- Shows the type and ratings of a stepper motor, readable for the motor's life.
- Surface: one side of the painted steel stator, opposite the leads. The flat part is 33 mm wide between rounded edges and 32 mm long along the shaft, with fine seams 0.1 mm deep every 0.5 mm.
- Neighbours: metal end pieces adjoin the stator at both ends, and the label should not cross those joints.
- The case reaches up to 90 °C; there are dust and chips, but no water.
- 200,000 a year, applied as the last piece.

The label has to lie on the flat and nowhere else: an edge bent over the rounding would lift. I make it 30.5 mm across the side, which leaves 1.25 mm to the rounding at each end, and 12.5 mm along the shaft. Centred on the stator, it stays almost 10 mm from both joints.

Polyester film stands the 90 °C case where paper would brown and fray. At 0.1 mm it is thin enough to follow the surface and gives chips little edge to catch. It is self-adhesive and needs no holes or fasteners. A plain rectangle is cut on a steel-rule die.

A blank film would show neither type nor ratings, so before it is cut I have it printed in black, in letters 2 mm high, with three lines: "NEMA 23", "stepper motor" and "1.8° a step, 3.0 A". On one line the type alone would take about 30 mm, nearly the whole length. Three lines with 1.5 mm between them take 3 × 2 + 2 × 1.5 = 9 mm of the 12.5 mm, and the longest is about 22 mm, so the print stays at least 1 mm from every edge. The ink is too thin to draw, so the program gives the print in a comment. Thermal transfer with a resin ribbon suits polyester and stands the heat and rubbing better than a wax one.

CAD program (CadQuery, mm):

```python
"""Label."""

import cadquery as cq

LABEL_LENGTH, LABEL_WIDTH, LABEL_THICK = 30.5, 12.5, 0.1

# Printed on the top face in black, resin ribbon, letters 2 high, in three lines along Y:
# NEMA 23 / stepper motor / 1.8° a step, 3.0 A
result = cq.Workplane("XY").rect(LABEL_WIDTH, LABEL_LENGTH).extrude(LABEL_THICK)
```
